The rear opening of a robot's camera head needs a removable cover, which also carries the head's circuit board so that the two come away together.

Heights run from the underside of the head's floor, widths from its middle:
- The head's rim is 108 mm wide: side walls 8 mm thick, a 12 mm floor below and a 12 mm bar on top, ending at 153 mm.
- M3 threads in the side walls, 50 mm to each side, at 27 and 133 mm.
- A foam seal, 3 mm thick, to be closed to 2 mm on spacers.
- A folded hood lies over the cover's top edge and ends level with its outer face; its underside is at 155 mm.
- Board 84 × 110 mm, holes 74 × 100 mm apart, centred at 85 mm, 8 mm inside the cover.
- Rain from all sides, IP55.
- 80 a year.

Nothing here needs a fold, so the cover is a flat laser-cut sheet of 2 mm 5052-H32, painted. A flat plate presses evenly on a flat seal, and the spacers at the screws stop it at the right squeeze, however hard a technician tightens them.

It is 108 mm wide, level with the side walls, and 154.7 mm high. It covers the whole rim and still slips under the hood with 0.3 mm to spare. The hood has no drip edge, so rain can creep into that gap; the hood's own seal and this one keep it out of the head.

Four 3.4 mm holes match the threads in the walls. Four 4.2 mm holes take press-in standoffs for the board. These need no screws from outside, and thread lock on the board's screws seals their bores. With four screws out, the cover, seal and board should come off in one piece, but as drawn the board's leads hold them back: the shortest, from the tilt encoder, runs straight to the board and is 29 mm long, so no hand gets in to unplug it. Before the head is built, each lead must be tied to the head clear of the tilt shaft, and get about 100 mm of free slack between that tie and the board, laid along the board.

The model, in FreeCAD:

```python
"""Head back. z is the height above the ground, with the underside of the head's floor at 639; y runs backward from the head's pan axis."""

import FreeCAD as App
import Part
from FreeCAD import Vector

CLEAR = {3: 3.4, 4: 4.5, 5: 5.5, 6: 6.6, 8: 9}
STANDOFF_D = 4.2
HEAD_HALF = 54
HEAD_Z = 639
HEAD_TOP = 796
HEAD_BACK = 93
HOOD_T = 2
CHEEK_T = 8
BACK_SCREW_ZS = (666, 772)
HEAD_BOARD_Z = 724
HEAD_BOARD_HOLES = (74, 100)
SIDES = (1, -1)


def grid(dx, dy, at=(0, 0)):
    """The corners of a rectangle, or the ends of a line if one pitch is 0."""
    return [(at[0] + x, at[1] + y) for x in sorted({-dx / 2, dx / 2}) for y in sorted({-dy / 2, dy / 2})]


def holes(places, d, depth):
    return [Part.makeCylinder(d / 2, depth, Vector(x, HEAD_BACK, z), Vector(0, 1, 0)) for x, z in places]


CHEEK_MID = HEAD_HALF - CHEEK_T / 2


def back_screws(sides=SIDES):
    return [(s * CHEEK_MID, z) for s in sides for z in BACK_SCREW_ZS]


def make_head_back():
    height = HEAD_TOP - HOOD_T - 0.3 - HEAD_Z
    back = Part.makeBox(2 * HEAD_HALF, HOOD_T, height, Vector(-HEAD_HALF, HEAD_BACK, HEAD_Z))
    corners = [e for e in back.Edges if e.BoundBox.YLength > HOOD_T / 2]
    back = back.makeFillet(1, corners)
    cutters = holes(back_screws(), CLEAR[3], HOOD_T)
    cutters += holes(grid(*HEAD_BOARD_HOLES, at=(0, HEAD_BOARD_Z)), STANDOFF_D, HOOD_T)
    return back.cut(cutters)


result = make_head_back()
Part.show(result)
```
